- Pivot at the lower end of the link that keeps a toy robot's boot level. The link rocks on it by 11° each way.
- Datum: the boot's middle plane, which the pin crosses at right angles.
- Link: glass-filled nylon eye, 3 mm thick, centred on the datum, bore 3.12 mm.
- Boot's outer half: boss face at 1.8 mm, hole 2.98 mm, floor at 7.0 mm. The pin is put in here first and must stay while the leg is built.
- Boot's inner half: boss face at 1.8 mm on the other side, hole at least 3.06 mm, floor at 7.2 mm. It is closed over the pin blind.
- Load: 200 N across the pin when a child kicks the boot.
- 400,000 a year.

A plain pin held on both sides of the link is enough. It is 3 mm across and 14 mm long, so it reaches the outer floor and stops 0.2 mm short of the inner one. The boot can then close fully.

With 200 N on the eye, each boss takes 100 N over about 4 mm of pin between the chamfers, which is about 8 MPa on the plastic. Bending in the pin comes to roughly 140 MPa, so soft cold-heading steel will do and needs no hardening.

One end is knurled and pressed into the outer half, so that it stays there during assembly. The rest is smooth, because the link turns on it. A pin that is smooth all along would have only 0.02 mm of press in the outer hole. Moulding scatter can use that up, and the pin could then drop out while the leg is built. The straight knurl at the outer end is 3.06 mm across its ridges, which gives 0.08 mm of press, so a hole that comes out 0.05 mm too wide still grips it. It is 4 mm long, starting at the chamfer, and ends inside the boss, 0.6 mm from its face and clear of the link.

Both ends have a 0.6 mm chamfer. It guides the pin into the outer hole, and later into the inner one, which nobody can see as the boot is closed.

CAD program (build123d, mm):

```python
"""Link pin, along z from its inner end at z = 0; the boot's middle plane lies at z = 7. The knurl runs from z = 9.4 to 13.4."""

import math
from build123d import *

LEAD_IN = 0.6
PIN_D = 3
CLIP_T = 0.6
CLIP_GROOVE = 2.3
Z = Vector(0, 0, 1)
TOP = Plane.XY
CUT = Mode.SUBTRACT


def oblong(u0, u1, v0, v1, r=0):
    return [(u0, v0, r), (u1, v0, r), (u1, v1, r), (u0, v1, r)]


def outline(corners, inset=0.0):
    """A closed wire through corners (u, v) or (u, v, radius), each side moved inward by inset."""
    points = [Vector(*c[:2]) for c in corners]
    hand = math.copysign(1, sum(a.cross(b).Z for a, b in zip(points, points[1:] + points[:1])))
    bends = []
    for k, corner in enumerate(corners):
        a, b = (points[k] - points[k - 1]).normalized(), (points[(k + 1) % len(points)] - points[k]).normalized()
        at = points[k] + Z.cross(a + b) * (hand * inset / (1 + a.dot(b)))
        r = max(corner[2] - inset * math.copysign(1, hand * a.cross(b).Z), 0.15) if corner[2:] and corner[2] else 0
        half = math.acos(max(-1, min(1, a.dot(b)))) / 2
        bends.append((at - a * r * math.tan(half), at + (b - a).normalized() * r * (1 / math.cos(half) - 1) if r else None, at + b * r * math.tan(half)))
    edges = []
    for (start, middle, end), (following, _, _), a, b in zip(bends, bends[1:] + bends[:1], points, points[1:] + points[:1]):
        assert (following - end).dot(b - a) > -1e-6, f"the radii at {a} and {b} overlap"
        if middle is not None:
            edges.append(Edge.make_three_point_arc(start, middle, end))
        if (following - end).length > 1e-6:
            edges.append(Edge.make_line(end, following))
    return Wire(edges)


def turned(profile, plane=TOP, at=(0, 0), inset=0.0):
    """A profile of corners (radius, height) or (radius, height, fillet), revolved about the plane's normal."""
    return plane * (Pos(*at) * (Rot(0, 0, 31) * Solid.revolve(Face(Plane.XZ * outline(profile, inset)), 360, Axis.Z)))


LINK_PIN_L = 14
KNURL_D, KNURL_L, KNURL_RIDGES = 3.06, 4, 18  # across the ridges; it holds the pin in the boot's outer half
d = PIN_D
length = LINK_PIN_L
grooves = ()
lead = LEAD_IN

with BuildPart() as pin:
    with BuildSketch(Plane.XY):
        Circle(d / 2)
    extrude(amount=length)
    chamfer(pin.edges().filter_by(GeomType.CIRCLE), lead)
    for z in grooves:
        add(turned(oblong(CLIP_GROOVE / 2, d, z, z + CLIP_T + 0.05)), mode=CUT)
    tip, deep = KNURL_D / 2, 0.13  # each ridge is rooted in the pin and stands 0.03 out of it
    ridge = Solid.extrude(Face(TOP.offset(length - lead - KNURL_L) * outline([(tip - deep, -deep), (tip, 0), (tip - deep, deep)])), Z * KNURL_L)
    with PolarLocations(0, KNURL_RIDGES, 90):
        add(ridge)

result = pin.part
```
